The digging arm of a tracked tiller bolts to its gearbox through a 12 mm steel flange, and the joint must stay oil-tight. The flange stands 36 mm above the arm's top sheet, 4 mm thick and 70 mm wide, which falls away from it at 9.7 degrees, so the corner between them is 99.7 degrees. Three M10 bolts sit 16 mm above the sheet, at the middle and 48 mm to each side, and soil on the tool pulls that row with about 6 kN. Stiffen the upstanding edge with two equal parts per arm, leaving the bolts open to a spanner; the sheet is free for 180 mm. That makes 600 a year.

Strength is not the problem: 6 kN × 16 mm on a flange 140 mm wide and 12 mm thick gives about 29 MPa. What matters is that the edge does not lean away and open the sealed joint, so the part is there for stiffness.

A triangle does this with the least steel. It rises 33 mm up the flange, 3 mm short of the top edge, and runs 50 mm along the sheet. Those two edges stand at 99.7 degrees, to match the flange and the sheet. But the oil-tight seam that joins those two runs through the same corner, where a sharp point would ride on it: with one edge flat on the sheet, a seam with 4 mm legs would keep the other 4 mm off the flange. So the point is cut off, 8 mm along each edge. The seam passes under the cut, and both edges lie flat for welding, over 25 mm of the flange and 42 mm of the sheet.

I cut it by laser from 10 mm S235. At that thickness one rib fits on each side of the middle bolt, 21 to 31 mm out. It then clears the corners of the middle bolt's head by about 12 mm and those of the outer one by 8. Both faces are alike, so left and right use the same part.

The part in build123d (millimetres):

```python
"""Flange rib. The corner between flange and sheet is at (-262, 44); x points toward the gearbox, y up the flange, and z is the rib's thickness."""

import math
from build123d import *

def polar(r, angle, centre=(0, 0)):
    return (centre[0] + r * math.cos(math.radians(angle)), centre[1] + r * math.sin(math.radians(angle)))


def heading(a, b):
    return math.degrees(math.atan2(b[1] - a[1], b[0] - a[0]))


ARM_DROP = 12
TOOL_CENTRES = 129.5
CHAIN_CENTRES = 443
COUNTER_AT = polar(TOOL_CENTRES, 180 + ARM_DROP)
FOOT_AT = polar(CHAIN_CENTRES, 180 + ARM_DROP, COUNTER_AT)
CASE_TOP = 80
CASE_REAR = -250
FLANGE_T = 12
ARM_SIDE_T = 10
SEAM_CUT = 8  # along each edge; the seam between flange and sheet passes under it
FOOT_R = 88
ARM_OUTLINE = [(CASE_REAR - FLANGE_T, 44, 0), (-470, -32, 40), (*FOOT_AT, FOOT_R), (CASE_REAR - FLANGE_T, -135, 0)]


def course(a, b):
    """Heading of the line that touches circles a and b, each (x, y, r), with both on its left."""
    return heading(a, b) + math.degrees(math.asin((a[2] - b[2]) / math.dist(a[:2], b[:2])))


def lap(circles, inset=0, closed=True):
    """Lines and arcs drawn anticlockwise round the circles; a negative radius turns the other way."""
    ring = [(x, y, r - inset) for x, y, r in circles]
    pairs = list(zip(ring, ring[1:] + ring[:closed]))
    ways, edges = [course(a, b) - 90 for a, b in pairs], []
    for k, (a, b) in enumerate(pairs):
        edges.append(Edge.make_line(polar(a[2], ways[k], a), polar(b[2], ways[k], b)))
        if b[2] and (closed or k + 1 < len(pairs)):
            sweep = (ways[(k + 1) % len(ways)] - ways[k]) % math.copysign(360, b[2])
            edges.append(Edge.make_three_point_arc(*(polar(b[2], ways[k] + sweep * f, b) for f in (0, 0.5, 1))))
    return edges


def corners(points, closed=True):
    """The circles that round the corners (x, y) or (x, y, radius) of a polyline."""
    circles = []
    for k, here in enumerate(points):
        if len(here) < 3 or not closed and k in (0, len(points) - 1):
            circles.append((*here[:2], 0))
            continue
        way = heading(points[k - 1], here)
        turn = (heading(here, points[(k + 1) % len(points)]) - way + 180) % 360 - 180
        r = math.copysign(here[2], turn)
        circles.append((*polar(r / math.cos(math.radians(turn / 2)), way + 90 + turn / 2, here), r))
    return circles


def hull(circles, inset=0):
    return Face(Wire(lap(circles, inset)))


def outline(points, inset=0):
    return hull(corners(points), inset)


def pad(face, z0, z1, on=Plane.XY, mode=Mode.ADD):
    faces = face if isinstance(face, list) else [face]
    extrude([on.offset(z0) * f for f in faces], amount=z1 - z0, dir=on.z_dir, mode=mode)


u, v = ARM_OUTLINE[0][:2]
way = course(*ARM_OUTLINE[:2])  # down the sheet
with BuildPart() as p:
    pad(outline([polar(SEAM_CUT, way, (u, v)), (u, v + SEAM_CUT), (u, CASE_TOP - 3), polar(50, way, (u, v))]), 0, ARM_SIDE_T)

result = p.part
```
